This is the lift-off side door of a robot's electronics cabinet. Heights are from the sill, sideways sizes from the middle. The opening is 596 wide and 397 high, and the door's face lies flush with its surround.

Two 6 mm pins stand 8 above the sill, 200 to each side and 15 behind the face. The door stands on them and must tilt out at the top before it lifts off. Frame rails lie 25 behind the face, the upper one with a 4 mm foam strip.

Two clip-in latches sit 194 to each side at height 296. Their bodies are 83.4 × 109.4 and their bezels 98 × 124. Cooling air needs at least 5,000 mm² of openings, none over 12 mm, within a field 460 × 176 centred at height 106. A foam frame on the door's back runs round this field and seals it against the pan that carries the fan. People lift the door by its edges. 200 a year.

A pan of 1.5 mm DC01 steel, laser-cut and bent on four sides, gives a stiff door without a frame. At 591 × 393 it leaves 2.5 at each side and 4 above. The 4 mm is room to tilt; as the pins stand 8 high, the door can't jump off them while shut.

The flanges are 22 deep, 3 short of the rails, so the upper one squeezes the 4 mm foam to 3. They also give hands an edge to lift by. Sharp from the laser, that edge could cut a hand, so all open cut edges of the flanges, their ends included, are broken by 0.3 mm at 45 degrees. This is milled on both sides of the flat blank, and filed in its corner notches, as the ends are hard to reach once the flanges are bent. The lower flange has two 7 mm holes for the 6 mm pins, loose enough to tilt on.

The latch openings are 84 × 110, hidden under the bezels. The vents are 195 holes in eleven staggered rows, from 8 mm in the middle row to 3.5 in the outermost. Together they open 6,000 mm². The field is 440 × 144, inside the sealed area. Corners are left open between the flanges, which saves welding and grinding.

CAD program (CadQuery, mm):

```python
"""Door."""

import math
import cadquery as cq

WIDTH = 610
SKIN = 1.5
BEND_R = 1.5
CABINET_Z = 373
CABINET_FLOOR_T = 4
DECK_Z = 774
CABINET_TOP = CABINET_Z + CABINET_FLOOR_T
FRAME_PLAY = 2.5  # over the skins and beside the doors, for the welded frame's tolerance
SEAM_X = 298
DOOR_W, DOOR_FLANGE, DOOR_PIN = 2 * (SEAM_X - FRAME_PLAY), 22, (200, 290)
DOOR_GAP, DOOR_DOWEL = 4, (6, 12)  # tilting takes 0.6 of the gap over a door, which leaves 3.4 for a frame welded to +-2 and the powder; its pins stand higher than the gap
DOOR_H = DECK_Z - CABINET_TOP - DOOR_GAP
LATCH = (98, 124)
LATCH_X = 194
LATCH_Z = 673
LATCH_RIM = 7
VENT_Z, VENT_PITCH, VENT_COLUMNS, VENT_HOLES = 491, (24, 14), 19, (8, 7.5, 7, 6, 5, 3.5)  # holes shrink row by row from the middle
UP = (0, 0, 1)
EAST = (1, 0, 0)
WEST = (-1, 0, 0)
NORTH = (0, 1, 0)
SOUTH = (0, -1, 0)

VENTS = [((k - (count - 1) / 2) * VENT_PITCH[0], VENT_Z - CABINET_TOP + row * VENT_PITCH[1], VENT_HOLES[abs(row)])
         for row in range(1 - len(VENT_HOLES), len(VENT_HOLES)) for count in [VENT_COLUMNS - abs(row) % 2 - 2 * (abs(row) // 4)] for k in range(count)]


def pan(width, height, flange):
    """A sheet with its face on z = 0 and y up from the lower edge; four flanges turn toward -z."""
    r = BEND_R + SKIN
    q = math.sqrt(0.5)
    sheet = cq.Workplane("XY").moveTo(0, height / 2).rect(width - 2 * r, height - 2 * r).extrude(-SKIN)
    for out, half, length in ((EAST, width / 2, height), (WEST, width / 2, height), (NORTH, height / 2, width), (SOUTH, height / 2, width)):
        origin = cq.Vector(0, height / 2, -r) + cq.Vector(out) * (half - r)
        side = (
            cq.Workplane(cq.Plane(origin, cq.Vector(out), cq.Vector(out).cross(cq.Vector(UP))))
            .moveTo(0, BEND_R)
            .lineTo(0, r)
            .threePointArc((q * r, q * r), (r, 0))
            .lineTo(r, r - flange)
            .lineTo(BEND_R, r - flange)
            .lineTo(BEND_R, 0)
            .threePointArc((q * BEND_R, q * BEND_R), (0, BEND_R))
            .close()
            .extrude(length / 2 - r, both=True)
        )
        sheet = sheet.union(side)
    return sheet


def make_door():
    openings = (
        cq.Workplane("XY")
        .pushPoints([(LATCH_X, LATCH_Z - CABINET_TOP), (-LATCH_X, LATCH_Z - CABINET_TOP)])
        .rect(LATCH[0] - 2 * LATCH_RIM, LATCH[1] - 2 * LATCH_RIM)
    )
    for d in VENT_HOLES:
        openings = openings.pushPoints([(x, y) for x, y, size in VENTS if size == d]).circle(d / 2)
    pins = (
        cq.Workplane("XZ")
        .pushPoints([(s * DOOR_PIN[0], DOOR_PIN[1] - WIDTH / 2) for s in (1, -1)])
        .circle((DOOR_DOWEL[0] + 1) / 2)
        .extrude(-SKIN)
    )
    return pan(DOOR_W, DOOR_H, DOOR_FLANGE).cut(openings.extrude(-SKIN)).cut(pins)


result = make_door()
```
